The leak sensors in this dry hull sit at the bottom of the bores at its two ends, where water from a seal passes first, and a sponge carries the first drops up to the sensor's board. This part lies under the board, guides the sponge and is also a runner on which the instrument tray slides into the hull.

Datum: the centre of the board's underside.
- The board is 68 mm across the hull and 16 along it, with 3.2 mm holes at x ±28. Tapping screws of 2.9 mm, with heads 5.5 across and 2.4 high, come up through it from below.
- Solder joints stand out below it, within 8 × 4 mm about x −18, y 5.8.
- The sponge is 16 × 15 mm, with a head 24 mm wide and 3 thick that must be pressed on the board. It has to reach the hull's wall.
- The hull's axis is 82.6 mm above. The bore is 184 mm and is reached over a cone from 196.
- The runner carries about 20 N while it slides.
- Two a year.

The underside has to follow the hull while the top has pockets of three depths. That is awkward to mill and simple to print, and PA12 slides easily on painted and anodised aluminium.

The underside is part of a cylinder of 91.5 mm radius, so it runs half a millimetre inside the bore. This makes the part 8.9 mm deep in the middle and about 2.3 at the sides. Along the hull it is 19 mm, 3 more than the board, which gives room for a 1.5 mm bevel at either end to climb the cone.

A 16.4 × 15.4 mm slot lets the sponge through to the wall. The recess for its head is only 2.2 mm deep, so the 3 mm head is squeezed against the board. A 2 mm pocket clears the solder joints.

The screw heads sink into counterbores that leave 1.2 mm of floor, so they stay within the sliding face.

The model, in CadQuery:

```python
"""Probe skid. Under a leak probe, whose underside is z = 0."""

import cadquery as cq

TAPPING_HEAD = {2.9: (5.5, 2.4), 3.5: (6.6, 2.9)}
PASS = {2.9: 3.2, 3.5: 3.9}
HULL_BORE = 184
RING_D = 160
RING_BEVEL = 1.5  # the skid rides up the cone to the bore
RING_REACH = HULL_BORE / 2 - 0.5
BOARD_T = 1.6
PROBE_SIZE = (68, 16)
PROBE_SCREW_X = 28
PROBE_PAD_Z = -81
PROBE_Z = PROBE_PAD_Z - BOARD_T
SKID_L, SKID_FLOOR = 19, 1.2  # the tray slides on a skid under each probe
WICK_SIZE = (16, 15)
WICK_HEAD = (24, 3)
WICK_HEAD_FITTED = 2.2
PROBE_PLUG = (-18, 5.8)
PROBE_SEATS = [(side * PROBE_SCREW_X, 0) for side in (-1, 1)]

skid = (
    cq.Workplane("XZ", origin=(0, 0, -PROBE_Z))
    .circle(RING_REACH)
    .extrude(SKID_L / 2, both=True)
    .edges("%CIRCLE")
    .chamfer(RING_BEVEL)
    .intersect(cq.Workplane("XY").rect(PROBE_SIZE[0], SKID_L).extrude(-RING_D))
    .cut(cq.Workplane("XY").box(WICK_SIZE[0] + 0.4, WICK_SIZE[1] + 0.4, RING_D))
    .cut(cq.Workplane("XY").rect(WICK_HEAD[0] + 0.4, WICK_SIZE[1] + 0.4).extrude(-WICK_HEAD_FITTED))
    .cut(cq.Workplane("XY").center(*PROBE_PLUG).rect(8, 4).extrude(-2))  # for the lead's solder joints
)

underside = cq.Workplane(cq.Plane((0, 0, -SKID_FLOOR - 5), (1, 0, 0), (0, 0, -1)))
skid = (
    skid.copyWorkplane(underside)
    .pushPoints(PROBE_SEATS)
    .cboreHole(PASS[2.9], TAPPING_HEAD[2.9][0] + 0.6, 5)
)

result = skid
```
